- Clamps a 264 N switch unit to the rails of an overhead bus duct. Four per unit, 6,000 a year.
- Datum: the axis of an M6 bolt and the underside of the hanger's shelf. The bolt comes through the shelf and screws into this part, which hangs beneath.
- Rail: its face lies 32 mm from the shelf, its outer edge 4.75 mm outboard of the bolt. The part must grip behind the lip, which is 3 mm thick, or up to 10 mm at joints.
- To pass the rail while the unit is hung, bolt and part slide 11 mm outboard in the shelf's slot.
- The hanger's two feet stand 25 mm apart, 14 mm and 11 mm from the bolt's axis. The part must not turn with the bolt.
- Load: 3 N m on the bolt pulls 3 / (0.2 x 0.006) = 2.5 kN.
- Indoors, dry; it also helps to earth the unit to the duct.

The bolt's 2.5 kN sizes this hook; the unit's weight is only 66 N on each. I cut a C shape from 15 mm S355 plate, then drill and tap it. Zinc plating leaves it conductive, but the earth path stops at the hanger, which is painted: the bolt's washer sits on that paint, and the hook itself hangs clear of the shelf. The hanger must be zinc-plated instead of painted before this hook can help to earth the unit.

The toe reaches from 4 mm inboard of the bolt to the web, so it bears on the lip almost exactly in line with the bolt and the hook doesn't tip. Slid 11 mm outboard, the toe clears the rail's edge by 2.25 mm.

The toe's face is 33 mm below the hook's top. Behind a 3 mm lip that leaves 2 mm under the shelf, so the bolt always tightens on the rail. A 10 mm joint just lowers the hook further.

The web is 10 mm thick, with its middle about 11 mm from the pull: 2,500 x 11 / 250 + 2,500 / 150 = 127 MPa. The upper arm is also 10 mm, which gives the M6 thread its length. The hook reaches 16 mm outboard, more than the 14 mm to the farther foot, so it can't spin.

The model, in CadQuery:

```python
"""Hook. Its bolt, tightened to 3 N m, pulls in line with the toe: 2.5 kN on the rail's lip of 3, or on a joint cap of up to 10."""

import cadquery as cq

STRIP = 3
RAILS = 167.5
RAIL_Z = -30
SHELF = 5
HOOK_Y = 79
HOOK_WIDTH = 15
HOOK_BAR = 10

web, toe = RAILS / 2 - HOOK_Y + 1.5, RAIL_Z - 1 - (SHELF - STRIP)
hook = (
    cq.Workplane("YZ")
    .polyline([(-7, 0), (-7, -HOOK_BAR), (web, -HOOK_BAR), (web, toe), (-4, toe), (-4, toe - 8), (web + HOOK_BAR, toe - 8), (web + HOOK_BAR, 0)])
    .close()
    .extrude(HOOK_WIDTH / 2, both=True)
    .edges("|X")
    .fillet(1.5)
    .cut(cq.Workplane("XY").circle(6 / 2).extrude(-HOOK_BAR))
)

result = hook
```
